- Carries everything on a 30 g quadcopter and guards its rotors. 3,000 a year.
- Datum: floor under the centre; x forward, z up, mm.
- Motors at (±23.5, ±22.6), mounting face z 3.2: three M1.4 holes on a 6.6 circle, round lugs 2.5 across, leads leaving inward 30° off the x axis, midway between two lugs. The shaft reaches 0.6 below the face.
- Propellers: 31 across, tips at z 13.3 to 15.1.
- Four rubber grommets, 18.4 out on both axes, seated at z 11.5, bore 2.2; 1.2 mm screws enter at z 15.3.
- Cell 11.5 x 6.5 along x, underside z 0.9, sliding out rearward.
- Soft cell sleeve, 8.6 long, 13.7 wide, dropped in at the centre: ears rest at z 10.4, barbs catch at z 6.6.
- USB socket at x -13.8, down to z 8.0, plugged from below.
- Two 1.7 mm wires leave rearward at y 3.2.
- Canopy rim: z 16.4. Plan limit: 90 x 90.
- Hits posts at 3 m/s.

A hit at 3 m/s brings 0.135 J, more than a light ring can stop without bending, so the frame must bend and recover. I mould it in one piece in PP, which is tough and light.

Four rings, 1.0 mm thick at the lower edge and 6.8 high, leave about 1.0 mm round the blade tips. Three curved struts, 2.8 x 1.0, drop from each ring to a 1 mm seat. A half ring round each lug locates and clocks the motor before its screws go in. A 3 mm centre hole clears the shaft.

Thin bridges join the rings, and the rear one has a saddle for the wires. Posts 2.5 across stretch the grommets by 0.3, and their tapered tips find the bores.

Two hoops with 0.9 mm walls carry the cell. The gap between them takes the sleeve, and their open ends leave the USB socket free.

The tall walls lean 1° and the cage's shut-off edges 3° or more, so two mould halves suffice, without slides.

The part in CadQuery (millimetres):

```python
"""Frame."""

import math
import cadquery as cq

ROTOR_X, ROTOR_Y = 23.5, 22.6
ROTORS = {"rear right": (-1, -1, True, 1), "front right": (1, -1, False, 53),
          "rear left": (-1, 1, False, 33), "front left": (1, 1, True, 34)}
DRAFT, SHUT_OFF = 1, 3  # the lean of walls, and of edges along which the mould shuts steel on steel
DUCT_BOTTOM, DUCT_TOP, DUCT_IN_R, DUCT_OUT_R = 9.4, 16.2, 16.4, 17.4
DUCT_MOUTH = 0.25
SEAT_D, SEAT_T, SEAT_TOP, SEAT_HOLE = 10, 1, 3.2, 3
NEST_WALL, NEST_H, NEST_PLAY, NEST_LEAD, SEAT_SCREW_HOLE = 0.7, 0.8, 0.05, 0.3, 1.6  # a half ring round each of a motor's lugs
STRUT_W, STRUT_T, STRUT_BLEND = 2.8, SEAT_T, 1.5
STUD_D, STUD_AT, STUD_TOP = 1.8, 15.8, 10.4  # a round ejector pad where each strut meets its duct
INNER_STRUT = 30  # between the inner strut and the craft's axis
BRIDGE_T, BRIDGE_H, BRIDGE_HALF, BRIDGE_BOW = 1, 2.8, 7, 0.8
SIDE_BRIDGE_Y, REAR_BRIDGE_X, REAR_BRIDGE_H = 25.9, -26.4, 4.2
SADDLE_Y, SADDLE_W, SADDLE_Z = 3.2, 3.6, 14.4  # the battery lead's way under the canopy's tail
ARROW_TIP_X, ARROW_ROOT_X, ARROW_H = 29.5, 22.2, 3.6
BOARD_PITCH = 26  # whoop board standard: four posts on a 26 mm square
POST_R = BOARD_PITCH / math.sqrt(2)
POST_D, POST_TOP, PILOT_D = 2.5, 15.3, 1
POST_LEAD, POST_LEAD_ANGLE, PILOT_MOUTH = 0.6, 15, 1.25
PAD_D, PAD_T, PEDESTAL_D, PEDESTAL_TOP, PEDESTAL_CORE = 7, 1, 4.6, 11.5, 2.6
WEB_OUTLINE = [(0, -1.2), (2.6, -1.7), (9, -5), (7, 2.2), (2.6, 1), (0, 1)]  # half of a side pad's web
TAB_W, TAB_END, TAB_MARK_Y, TAB_MARK_DEPTH = 2.4, 23.6, 21.8, 0.15  # a flat tab outboard of each side post
RIB_T, RIB_BOTTOM, GUSSET_Y, GUSSET_TOP = 1.3, 7.8, 5.3, 14.6
SHOE_EDGE, USB_CLEAR_X = 0.3, -15.9  # the pedestals run on under their pads as flat shoes; the rear pad ends at the USB socket
CAGE_HALF, CAGE_WALL, CAGE_FLOOR = 6.95, 0.9, 0.9
CAGE_END, CAGE_ARCH, CAGE_ARCH_TOP = 9, 4.4, 6.6
CAGE_KNEE, CAGE_REACH = 2, 14.2  # from this height the cage's walls widen out to the ducts
CAGE_WEB_X, CAGE_WEB = 7.5, [(17, 9), (12, 13)]  # in plan, from each corner of the cage into its duct
PAD_TOP, PEDESTAL_CORE_TOP = DUCT_BOTTOM + PAD_T, PEDESTAL_TOP - CAGE_WALL
MOTOR_PCD = 6.6
LUG_D = 2.5
GROMMET_D = 5.2


def tan(degrees):
    return math.tan(math.radians(degrees))


def rod(d, z0, z1, at, taper):
    """An upright round from z0 to z1 that narrows by taper on its way."""
    height = abs(z1 - z0)
    return cq.Solid.makeCone(d / 2, d / 2 - height * tan(taper), height,
                             cq.Vector(*at, z0), cq.Vector(0, 0, math.copysign(1, z1 - z0)))


def mirrored(half):
    """A symmetric outline from its right half."""
    return [*half, *[(-x, y) for x, y in half[::-1]]]


def motor_place(sx, sy):
    """A motor's axis; its +x, where the leads leave, runs along the inner strut."""
    heading = math.degrees(math.atan2(-sy * tan(INNER_STRUT), -sx))
    return cq.Location((sx * ROTOR_X, sy * ROTOR_Y, 0), (0, 0, heading))


MOTORS = [motor_place(sx, sy) for sx, sy, *_ in ROTORS.values()]
LUGS = [cq.Location((0, 0, 0), (0, 0, angle)) * cq.Location((MOTOR_PCD / 2, 0, 0)) for angle in (60, 180, 300)]
POSTS = {"front": (POST_R, 0), "rear": (-POST_R, 0), "left": (0, POST_R), "right": (0, -POST_R)}


def strut_line(rise):
    """A strut's run in (radius, z): level at the seat, then one arc up to the duct. rise shifts it up, square to itself."""
    start, end = (SEAT_D / 2 - 0.5, SEAT_TOP - SEAT_T / 2), (DUCT_IN_R - 0.2, DUCT_BOTTOM)
    run, high = end[0] - start[0], end[1] - start[1]
    radius, turn = (run ** 2 + high ** 2) / (2 * high), 2 * math.atan2(high, run)
    return [(start[0] + (radius - rise) * math.sin(a), start[1] + radius - (radius - rise) * math.cos(a)) for a in (0, turn / 2, turn)]


def bridges():
    """Each bridge between two ducts."""
    def bowed(apex, turn, high=BRIDGE_H):
        inner, outer = apex - BRIDGE_T / 2, apex + BRIDGE_T / 2
        return (
            cq.Workplane("XY", origin=(0, 0, DUCT_TOP - high))
            .moveTo(-BRIDGE_HALF, inner - BRIDGE_BOW)
            .threePointArc((0, inner), (BRIDGE_HALF, inner - BRIDGE_BOW))
            .lineTo(BRIDGE_HALF, outer - BRIDGE_BOW)
            .threePointArc((0, outer), (-BRIDGE_HALF, outer - BRIDGE_BOW))
            .close()
            .extrude(high, taper=DRAFT)
            .rotate((0, 0, 0), (0, 0, 1), turn)
        )

    half = BRIDGE_T / math.sqrt(2)
    arrow = (
        cq.Workplane("XY", origin=(0, 0, DUCT_TOP - ARROW_H))
        .polyline([(ARROW_TIP_X + half, 0), (ARROW_ROOT_X + half, BRIDGE_HALF), (ARROW_ROOT_X - half, BRIDGE_HALF), (ARROW_TIP_X - half, 0),
                   (ARROW_ROOT_X - half, -BRIDGE_HALF), (ARROW_ROOT_X + half, -BRIDGE_HALF)])
        .close()
        .extrude(ARROW_H, taper=DRAFT)
    )
    return [bowed(SIDE_BRIDGE_Y, 0), bowed(SIDE_BRIDGE_Y, 180), bowed(-REAR_BRIDGE_X, 90, REAR_BRIDGE_H), arrow]


def drafted_slab(thick):
    """A wall across the craft, thickest at the parting."""
    half = [(thick / 2 - abs(z - DUCT_BOTTOM) * tan(DRAFT), z) for z in (0, DUCT_BOTTOM, DUCT_TOP)]
    return cq.Workplane("XZ").polyline(mirrored(half)).close().extrude(2 * ROTOR_Y, both=True)


def post_rib(top):
    """The rib under a post, from duct to duct; top is half of its upper edge, from the duct inward."""
    half = [(GUSSET_Y, RIB_BOTTOM), (BRIDGE_HALF, DUCT_BOTTOM), *top]
    return (
        cq.Workplane("YZ")
        .polyline(mirrored(half))
        .close()
        .extrude(RIB_T, both=True)
        .intersect(drafted_slab(RIB_T))
    )


def board_post():
    """Shoe, pedestal and post. The post's tip tapers to less than the grommet's bore."""
    shoe, neck = PEDESTAL_D / 2, POST_D / 2 - (POST_TOP - POST_LEAD - PEDESTAL_TOP) * tan(DRAFT)
    return (
        cq.Workplane("XZ")
        .polyline([(0, RIB_BOTTOM), (shoe - SHOE_EDGE, RIB_BOTTOM), (shoe, RIB_BOTTOM + SHOE_EDGE), (shoe, PEDESTAL_TOP), (POST_D / 2, PEDESTAL_TOP),
                   (neck, POST_TOP - POST_LEAD), (neck - POST_LEAD * tan(POST_LEAD_ANGLE), POST_TOP), (0, POST_TOP)])
        .close()
        .revolve(360, (0, 0, 0), (0, 1, 0))
    )


def cage_half(z):
    """Half the cage's inside width at a height."""
    return CAGE_HALF + (z - CAGE_FLOOR) * tan(DRAFT)


def cage_side():
    """The cage from the side: two hoops with an arch between them, widening out to the ducts."""
    foot, arch = CAGE_END - CAGE_KNEE * tan(SHUT_OFF), CAGE_ARCH + CAGE_ARCH_TOP * tan(SHUT_OFF)
    half = [(CAGE_ARCH, CAGE_ARCH_TOP), (arch, 0), (foot, 0), (CAGE_END, CAGE_KNEE), (CAGE_REACH, DUCT_BOTTOM - 0.8), (CAGE_REACH, DUCT_BOTTOM)]
    return cq.Workplane("XZ").polyline(mirrored(half)).close().extrude(CAGE_END, both=True)


def under_struts():
    """What lies below the struts' middle line."""
    start, middle, end = strut_line(0)
    return (
        cq.Workplane("XZ")
        .moveTo(*start)
        .threePointArc(middle, end)
        .lineTo(DUCT_OUT_R, end[1])
        .lineTo(DUCT_OUT_R, -DUCT_TOP)
        .lineTo(start[0], -DUCT_TOP)
        .close()
        .revolve(360, (0, 0, 0), (0, 1, 0))
    )


def make_duct():
    """A duct with its struts and its motor's seat, round the motor's axis."""
    lean, nest_r = (DUCT_TOP - DUCT_BOTTOM) * tan(DRAFT), LUG_D / 2 + NEST_PLAY
    nest_top = SEAT_TOP + NEST_H
    nest = (
        cq.Workplane("XZ")
        .polyline([(nest_r, SEAT_TOP), (nest_r + NEST_WALL, SEAT_TOP), (nest_r + NEST_WALL, nest_top),
                   (nest_r + NEST_LEAD, nest_top), (nest_r, nest_top - NEST_LEAD)])
        .close()
        .revolve(180, (0, 0, 0), (0, 1, 0))
        .rotate((0, 0, 0), (0, 0, 1), -90)
    )

    # three struts that blend into duct and seat, and the seat with a nest for each lug
    upper, lower = strut_line(STRUT_T / 2), strut_line(-STRUT_T / 2)
    bowl = (
        cq.Workplane("XZ")
        .moveTo(*upper[0])
        .threePointArc(upper[1], upper[2])
        .lineTo(DUCT_IN_R + 0.2, DUCT_BOTTOM + STRUT_T + 0.4)
        .lineTo(DUCT_IN_R + 0.6, DUCT_BOTTOM + 0.2)
        .lineTo(*lower[2])
        .threePointArc(lower[1], lower[0])
        .close()
        .revolve(360, (0, 0, 0), (0, 1, 0))
    )
    struts = (
        cq.Workplane("XY")
        .circle(DUCT_OUT_R + 1)
        .circle((DUCT_IN_R + DUCT_OUT_R) / 2)
        .extrude(DUCT_TOP)
        .union(cq.Workplane("XY").circle(SEAT_D / 2).extrude(DUCT_TOP))
    )
    strut = cq.Workplane("XY").box(DUCT_OUT_R, STRUT_W, DUCT_TOP, centered=(False, True, False))
    for angle in (0, 120, 240):
        struts = struts.union(strut.rotate((0, 0, 0), (0, 0, 1), angle))
    struts = (
        struts.edges("|Z")
        .filter(lambda e: math.hypot(e.Center().x, e.Center().y) < DUCT_OUT_R)
        .fillet(STRUT_BLEND)
    )
    seat = (
        cq.Workplane("XY", origin=(0, 0, SEAT_TOP))
        .circle(SEAT_D / 2 - 0.4)
        .extrude(-SEAT_T)
        .pushPoints(LUGS)
        .circle(nest_r + NEST_WALL)
        .extrude(-SEAT_T)
        .pushPoints(LUGS)
        .circle(SEAT_SCREW_HOLE / 2)
        .cutBlind(-SEAT_T)
        .pushPoints([(0, 0)])
        .circle(SEAT_HOLE / 2)
        .cutBlind(-SEAT_T)
    )
    duct = bowl.intersect(struts).union(seat)
    for lug in LUGS:
        duct = duct.union(cq.Workplane(obj=nest.val().moved(lug)))
    studs = (
        cq.Workplane("XY", origin=(0, 0, STUD_TOP))
        .polarArray(STUD_AT, 0, 360, 3)
        .circle(STUD_D / 2)
        .extrude(-DUCT_TOP)
        .cut(under_struts())
    )
    # the ring, with its mouth eased
    ring = (
        cq.Workplane("XZ")
        .polyline([(DUCT_IN_R, DUCT_BOTTOM), (DUCT_OUT_R, DUCT_BOTTOM), (DUCT_OUT_R - lean, DUCT_TOP), (DUCT_IN_R + lean, DUCT_TOP)])
        .close()
        .revolve(360, (0, 0, 0), (0, 1, 0))
        .faces(">Z")
        .edges(cq.selectors.RadiusNthSelector(0))
        .fillet(DUCT_MOUTH)
    )
    return duct.union(studs).union(ring)


def plate(outline):
    """A flat web at the height of the pads."""
    return cq.Workplane("XY", origin=(0, 0, DUCT_BOTTOM)).polyline(outline).close().extrude(PAD_T)


def make_frame():
    frame = cq.Workplane("XY")
    for bridge in bridges():
        frame = bridge if not frame.solids().vals() else frame.union(bridge)
    saddle_h = DUCT_TOP - SADDLE_Z + 1
    saddle = (
        cq.Workplane("YZ", origin=(REAR_BRIDGE_X, SADDLE_Y, SADDLE_Z))
        .polyline(mirrored([(SADDLE_W / 2 - saddle_h * tan(2 * DRAFT), 0), (SADDLE_W / 2, saddle_h)]))
        .close()
        .extrude(2 * BRIDGE_T, both=True)
        .edges("|X")
        .edges("<Z")
        .fillet(0.6)
    )
    frame = frame.cut(saddle)

    # pads under the posts, with webs and a tab at the sides; the cage's rails, with a web into each duct
    pads = (
        cq.Workplane("XY", origin=(0, 0, DUCT_BOTTOM))
        .pushPoints(list(POSTS.values()))
        .circle(PAD_D / 2)
        .extrude(PAD_T)
        .cut(cq.Workplane("XY", origin=(USB_CLEAR_X, 0, DUCT_BOTTOM)).box(PAD_D, PAD_D, PAD_T, centered=(False, True, False)))
    )
    half = [(x, POST_R + y) for x, y in WEB_OUTLINE]
    web = plate([*half, *[(-x, y) for x, y in half[-2:0:-1]]])
    tab = plate([(-TAB_W / 2, POST_R), (TAB_W / 2, POST_R), (TAB_W / 2, TAB_END), (-TAB_W / 2, TAB_END)])
    rail = plate(mirrored([(CAGE_WEB[0][0], cage_half(DUCT_BOTTOM)), *CAGE_WEB, (CAGE_WEB_X, cage_half(DUCT_BOTTOM) + CAGE_WALL)]))
    side = web.union(tab).union(rail)
    frame = frame.union(pads).union(side).union(side.rotate((0, 0, 0), (0, 0, 1), 180))
    frame = frame.cut(
        cq.Workplane("XY", origin=(0, 0, PAD_TOP))
        .pushPoints([(0, -TAB_MARK_Y), (0, TAB_MARK_Y)])
        .circle(STUD_D / 2)
        .extrude(-TAB_MARK_DEPTH)
    )

    # a rib under each post; in front and behind it rises to the ducts, and with the shoes it keeps the cell off the USB socket
    cross = post_rib([(BRIDGE_HALF, GUSSET_TOP), (GUSSET_Y, GUSSET_TOP), (GROMMET_D / 2 + 0.2, PEDESTAL_TOP - 0.3), (PEDESTAL_D / 2 - 0.5, PEDESTAL_TOP - 0.3)])
    lengthwise = post_rib([(BRIDGE_HALF, PAD_TOP - PAD_T / 2)]).rotate((0, 0, 0), (0, 0, 1), 90)
    post = board_post()
    for end, at in POSTS.items():
        rib = cross if end in ("front", "rear") else lengthwise
        frame = (
            frame.union(rib.translate((*at, 0)))
            .union(post.translate((*at, 0)))
            .cut(cq.Workplane(obj=rod(PEDESTAL_CORE, CAGE_ARCH_TOP, PEDESTAL_CORE_TOP, at, DRAFT)))
            .cut(cq.Workplane(obj=rod(PILOT_D, POST_TOP, PAD_TOP, at, DRAFT)))
            .cut(cq.Workplane(obj=rod(PILOT_MOUTH, POST_TOP, POST_TOP - 0.3, at, 30)))
        )

    # battery cage: two hoops under the rails, whose walls run out to the ducts
    half = [(cage_half(0) + CAGE_WALL, 0), (cage_half(DUCT_BOTTOM) + CAGE_WALL, DUCT_BOTTOM),
            (cage_half(DUCT_BOTTOM), DUCT_BOTTOM), (CAGE_HALF, CAGE_FLOOR)]
    cage = (
        cq.Workplane("YZ")
        .polyline(mirrored(half))
        .close()
        .extrude(CAGE_REACH, both=True)
        .edges("|X")
        .edges("<Z")
        .fillet(CAGE_WALL)
        .intersect(cage_side())
    )
    frame = frame.union(cage)

    # the ducts
    frame = frame.cut(
        cq.Workplane("XY", origin=(0, 0, DUCT_BOTTOM))
        .pushPoints(MOTORS)
        .circle((DUCT_IN_R + DUCT_OUT_R) / 2)
        .extrude(DUCT_TOP - DUCT_BOTTOM)
    )
    duct = make_duct().val()
    for place in MOTORS:
        frame = frame.union(cq.Workplane(obj=duct.moved(place)))
    return frame


result = make_frame()
```
